Two servos that tilt a drone's swashplate need a common mount on an aluminium deck, whose flat top is z = 0 and whose mast axis is the origin; the deck rises in a cone from radius 31 mm to a crown 5 mm high at radius 25 mm, round a hub of 14 mm radius with a flat 12.5 mm from the axis beside each servo, and offers M3 screws at (32, -26), (-26, 32) and (-28, -28). A cable grommet 12.6 mm across sits in the deck at (-19, -33.5). The first servo's case is 15 mm high, centred at z = 13, and fills x -7.5 to 27.5 and y -39 to -13, with its ears seating at y = -18 on screw points at x = -11 and 31, while the second is the same with x and y exchanged. The links pull up or down with as much as 49 N each, at (40, 0) and (0, 40), and we build 150 aircraft a year.

The awkward points are the inner ears, which lie above the crown. A flat plate can't reach under them, so a 2.5 mm plate surrounds the crown and a saddle climbs over it, 1.5 mm thick where it lies on top and 0.3 mm clear of the slope, measured level (0.19 mm square to it).

Four posts, 6.4 x 7 mm, stand in front of the ears and take thread-forming screws in 1.8 mm pilots, 6.1 mm deep. The outer post carries the most, 49 x 51 / 42 = 60 N. The plate reaches under the whole post, to y = -11 (x = -11 for the second servo), so its foot is 6.4 x 7 mm, with its middle 14.5 mm from the link's line: about 18 MPa with bending, under two fifths of the 48 MPa that PA12 bears. A plate that ended 1.6 mm short of the post's front would make this 31 MPa. A rail 3 mm high supports the back of each case.

From each outer post to behind its screw the plate is 4 mm thick. When the link pulls up, the case pivots on its rail and the outer post pulls with 60 x 33 / 18.5 = 107 N, 8.6 mm from the head of the nearest screw. The plate is 18.5 mm wide there, and at 2.5 mm it would bend with 107 x 8.6 / (18.5 x 2.5² / 6) = 48 MPa, all that PA12 bears; 4 mm brings this to 19 MPa. M3 x 12 screws would then have only 12 - 4 - 5 = 3 mm of thread below the 5 mm deck, so we ask the deck's designer for M3 x 16 at (32, -26) and (-26, 32), which have 7 mm.

Both servos share one piece, so their positions don't depend on separate brackets. Saddle, posts and cone would take several milling set-ups, while sintered PA12 gives them in one build.

The part in build123d (millimetres):

```python
"""Servo seat."""

from build123d import *

CLEAR = {2: 2.4, 2.2: 2.6, 2.5: 2.9, 3: 3.4, 4: 4.3, 5: 5.5}
PILOT = 1.8  # for 2.2 thread-forming screws in plastic
DECK_TOP = 395.5
CROWN_R, CROWN_FOOT_R, CROWN_H = 25, 31, 5  # a crown doubles the deck round the hub
HUB_R = 14
BOARD_POSTS = ((32, -26), (28, 28), (-26, 32), (-28, -28))
SERVO_R = 40
SEAT_T = 2.5
SEAT_PAD_T = 4  # the plate from each outer post to behind its screw, where the link's pull bends it most
SERVO_LIFT = 3
HORN_L = 20.5
SEAT_BORE_R, SEAT_GAP, SADDLE_R, SADDLE_T = 30, 0.3, 34, 1.5  # the servo seat lies round the deck's crown, and its saddle on it
SERVO_L, SERVO_W, SERVO_NOSE, SERVO_FACE, SERVO_BACK = 35, 15, 8, -13, -39  # mini servo 35 x 15 x 30
SERVO_EAR_Y = -18
SERVO_HOLE_PITCH = 42
SERVO_Z = DECK_TOP + SEAT_T + SERVO_LIFT + SERVO_W / 2
SERVO_X = SERVO_R - HORN_L
SERVO_HOLES = tuple(SERVO_NOSE - SERVO_L / 2 + side * SERVO_HOLE_PITCH / 2 for side in (-1, 1))
UP = (Align.CENTER, Align.CENTER, Align.MIN)
CUT = Mode.SUBTRACT
FACING_Y = Rot(-90, 0, 0)


def outline(*corners):
    """A face through corners (x, y); a third number rounds that corner, or chamfers it if negative."""
    with BuildSketch() as sketch:
        Polygon(*[c[:2] for c in corners], align=None)
        for x, y, size in (c for c in corners if len(c) > 2):
            corner = sketch.vertices().sort_by_distance((x, y, 0))[0]
            fillet(corner, size) if size > 0 else chamfer(corner, -size)
    return sketch.sketch


SERVO_PLACES = (Pos(SERVO_X, 0, SERVO_Z), Pos(0, SERVO_X, SERVO_Z) * Location((0, 0, 0), (1, 1, 0), 180))

front = SERVO_EAR_Y + 7  # the plate reaches under the whole of each outer post
side = ((SERVO_R - 3, front), (SERVO_R - 1, -27, 4), (27, SERVO_BACK + 1), (-12, SERVO_BACK + 1), (-12, -26), (-22, -26))
corner, tail = ((-27.5, -35, 2), (-35, -27.5, 2)), -8
plan = outline((-10.5, -10.5), (tail, SERVO_FACE), (27, front), *side, *corner, *[(y, x, *r) for x, y, *r in reversed(side)], (front, 27), (SERVO_FACE, tail))
with BuildPart() as seat:
    extrude(plan, amount=SEAT_T)
    for middle in ((31, -21), (-21, 31)):  # thicker round each outer post and its screw
        with BuildSketch():
            with Locations(middle):
                Rectangle(24, 24)
            add(plan, mode=Mode.INTERSECT)
        extrude(amount=SEAT_PAD_T)
    Hole(SEAT_BORE_R)
    with BuildSketch():  # the saddle, behind both servos' tails
        with Locations((tail, tail)):
            Rectangle(SADDLE_R, SADDLE_R, align=Align.MAX)
        Circle(SADDLE_R, mode=Mode.INTERSECT)
        add(plan, mode=Mode.INTERSECT)
    extrude(amount=CROWN_H + SADDLE_T)
    for places, long, wide, high in (([(SERVO_X + x, SERVO_EAR_Y + 3.5) for x in SERVO_HOLES], 6.4, 7, SERVO_LIFT + SERVO_W - 2),  # posts for the ears
                                     ([(SERVO_X + SERVO_NOSE - SERVO_L / 2, SERVO_BACK + 6)], SERVO_L + 2, 4, SERVO_LIFT)):  # and a rail under the case
        with Locations(*[(x, y, SEAT_T) for x, y in places], *[Pos(y, x, SEAT_T) * Rot(0, 0, 90) for x, y in places]):
            Box(long, wide, high, align=UP)
    Cone(CROWN_FOOT_R + SEAT_GAP, CROWN_R + SEAT_GAP, CROWN_H, align=UP, mode=CUT)
    Hole(HUB_R + SEAT_GAP)
    with Locations(*[Pos(0, 0, -DECK_TOP) * place * Pos(x, SERVO_EAR_Y, 0) * FACING_Y for place in SERVO_PLACES for x in SERVO_HOLES]):
        Hole(PILOT / 2, 6.1)
    with Locations(*BOARD_POSTS):
        Hole(CLEAR[3] / 2, SEAT_PAD_T + 1)

result = seat.part
```
